A 10.5 kg battery slides sideways into a field robot, and one guide on each side must carry it, steer it on to its plug and let it out again. The pack is 116 mm wide. From each flank stands a runner 6 mm high and 6 mm deep, its centre 35 mm above the body's floor. The floor has three 5.5 mm holes for holding the guide, 140 mm apart, in a line 68.5 mm from the pack's centre plane, the middle one 180 mm from the door frame. Between door frame and plug there are 370 mm.

With the pack stopped 250 mm out, each guide feels about 90 N down at its mouth and 40 N up at the runner's inner end. Grit and wet come in with the pack. 200 a year.

Acetal slides without grease, hardly swells in the wet and holds a tapping screw. At 200 a year the guide is sawn from strip and milled, with no mould to pay for.

The block is 20 × 48 × 356 mm. A groove 6 mm deep and 6.5 mm high gives the runner 0.5 mm of play, and the inner face stands 0.5 mm off the pack. Above the groove, 9.5 mm of material holds the runner down when the pack hangs out.

At both ends the groove flares by 4 mm up and down over 20 mm, and the inner corners are chamfered 3 mm, so the pack finds its way in by feel. With both ends alike, the same piece turned round serves the other side. Three 3.7 mm pilot holes, 18 mm deep, take 4.8 mm tapping screws from below.

CAD program (OpenSCAD, mm):

```openscad
/*
Battery guide. Both ends flare, so one piece serves left and right.

It stands on z = 0, the body's floor. Its screws lie on x = 0, and its groove opens to -x, where the pack's centre plane is 68.5 away.
FLOOR_Z and RUNNER_Z are heights above the ground.
*/

$fn = 96;
eps = 0.01;

FLOOR_Z = 185;
SHEET = 2;
FLOOR_TOP = FLOOR_Z + SHEET;
RUNNER_Z = 222;
RUNNER = 6;
GUIDE_W = 20;
GUIDE_H = 48;
GUIDE_L = 356;
GUIDE_PLAY = 0.5;
GUIDE_SCREW_Y = [-140, 0, 140];
GUIDE_FLARE = 4;
GUIDE_FLARE_L = 20;

GROOVE_W = RUNNER + GUIDE_PLAY;
GROOVE_DEPTH = RUNNER;
GROOVE_Z = RUNNER_Z - FLOOR_TOP + GUIDE_PLAY / 2;
GUIDE_PILOT_D = 3.7;
GUIDE_PILOT = 18;
GUIDE_CHAMFER = 3;

end = GUIDE_L / 2;
flank = GROOVE_W / 2;
half = [
    [-end - eps, flank + GUIDE_FLARE],
    [-end, flank + GUIDE_FLARE],
    [GUIDE_FLARE_L - end, flank],
    [end - GUIDE_FLARE_L, flank],
    [end, flank + GUIDE_FLARE],
    [end + eps, flank + GUIDE_FLARE]
];

module body() {
    linear_extrude(GUIDE_H)
        polygon([
            [-GUIDE_W / 2, GUIDE_CHAMFER - end],
            [GUIDE_CHAMFER - GUIDE_W / 2, -end],
            [GUIDE_W / 2, -end],
            [GUIDE_W / 2, end],
            [GUIDE_CHAMFER - GUIDE_W / 2, end],
            [-GUIDE_W / 2, end - GUIDE_CHAMFER]
        ]);
}

module groove() {
    translate([-GUIDE_W / 2 - eps, 0, GROOVE_Z])
        rotate([90, 0, 90])
            linear_extrude(GROOVE_DEPTH + eps)
                polygon(concat(half, [for (p = half) -p]));
}

module guide() {
    difference() {
        body();
        groove();
        for (y = GUIDE_SCREW_Y)
            translate([0, y, -eps])
                cylinder(d = GUIDE_PILOT_D, h = GUIDE_PILOT + eps);
    }
}

guide();
```
